This gear drives the countershaft of a small tracked machine's gearbox backwards, with up to 55 N m before the tracks slip, in fluid grease; 200 are needed a year. Along the 30 mm shaft, from the inner face of a 25 x 52 x 15 mm ball bearing, an idler of module 3 with 24 teeth and a profile shift of -0.3 runs from 8 to 24 mm on an axis 96 mm away, a key 8 mm wide and 25 mm long is centred at 20 mm, and the next gear's hub begins at 44 mm. Two neighbours must stay clear: a fixed cup of 86 mm diameter, 108 mm away, and a sliding pinion of 52.8 mm diameter, 93 mm away, which passes in the idler's plane.

Module 3 and a 96 mm centre distance call for 2 x 96 / 3 - 24 = 40 teeth, with a shift of +0.3 to match the idler. The tip diameter is then 127.8 mm, which clears the cup by 1.1 mm and the sliding pinion by 2.7 mm, so the pinion can reach this gear only through the idler.

The teeth are 16 mm wide, like the idler's, and carry 55 / 0.06 = 920 N. The 46 mm hub runs from 0.3 to 44 mm, so it also spaces the next gear from the bearing and no separate sleeve is needed. At the bearing it steps down to a nose of 35 mm, which keeps it off the outer ring.

One key takes 3.7 kN on about 51 mm², or 72 MPa. The gear is turned, broached and hobbed from 16MnCr5, then case hardened for hard flanks over a tough core, and its bore is ground.

The part in CadQuery (millimetres):

```python
"""Reverse gear. Z runs along the shaft, away from the bearing, whose inner face lies at z = -88."""

from math import acos, cos, pi, radians, sin, tan
import cadquery as cq

BOX_MODULE = 3
SHIFT = 0.3
REVERSE_Z = 40
GEAR_FACE = 16
LOW_Y = -44
REVERSE_Y = -80
NOSE_WALL, NOSE_L = 2.5, 1.5  # a hub that ends at a bearing meets only its inner ring
KEY_W, KEY_H, KEY_DEEP = 8, 7, 4

hub, hub_start, hub_end, bore = 46, -87.7, LOW_Y, 30


def teeth(module, count, shift=0, z=0):
    """An involute wheel of 20 degrees with a tooth on X."""
    pitch = module * count / 2
    base, tip, root = pitch * cos(radians(20)), pitch + module * (1 + shift), pitch - module * (1.25 - shift)
    thick = module * (pi / 2 + 2 * shift * tan(radians(20))) - backlash(module)

    def involute(r):
        return tan(acos(base / r)) - acos(base / r)

    flank = [
        (r, thick / 2 / pitch + involute(pitch) - involute(r))
        for r in (root + (tip - root) * f for f in (0, 0.42, 1))
    ]
    (_, foot), (middle, waist), (_, crest) = flank
    step = 2 * pi / count

    def at(r, a):
        return r * cos(a), r * sin(a)

    wheel = cq.Workplane("XY", origin=(0, 0, z)).moveTo(*at(root, -foot))
    for k in range(count):
        a = k * step
        wheel = (
            wheel.threePointArc(at(middle, a - waist), at(tip, a - crest))
            .threePointArc(at(tip, a), at(tip, a + crest))
            .threePointArc(at(middle, a + waist), at(root, a + foot))
            .threePointArc(at(root, a + step / 2), at(root, a + step - foot))
        )
    return wheel.close()


def backlash(module):
    return module / 15


def bored(d, start, end):
    """A bore along Z with a lead-in at each end."""
    r = d / 2
    return (
        cq.Workplane("XZ")
        .polyline([(0, start), (r + 0.5, start), (r, start + 0.5), (r, end - 0.5), (r + 0.5, end), (0, end)])
        .close()
        .revolve(360, (0, 0), (0, 1))
    )


def keyway(bore):
    """Through a hub, on X."""
    top = bore / 2 + KEY_H - KEY_DEEP + 0.3
    return cq.Workplane("XY").box(top, KEY_W, 800, centered=(False, True, True))


wheel = teeth(BOX_MODULE, REVERSE_Z, SHIFT, REVERSE_Y).extrude(GEAR_FACE)
body = (
    cq.Workplane("XY", origin=(0, 0, hub_start + NOSE_L))
    .circle(hub / 2)
    .extrude(hub_end - hub_start - NOSE_L)
)
nose = cq.Workplane("XY", origin=(0, 0, hub_start)).circle(bore / 2 + NOSE_WALL).extrude(NOSE_L)

result = (
    wheel.union(body)
    .union(nose)
    .cut(bored(bore, hub_start, hub_end))
    .cut(keyway(bore))
)
```
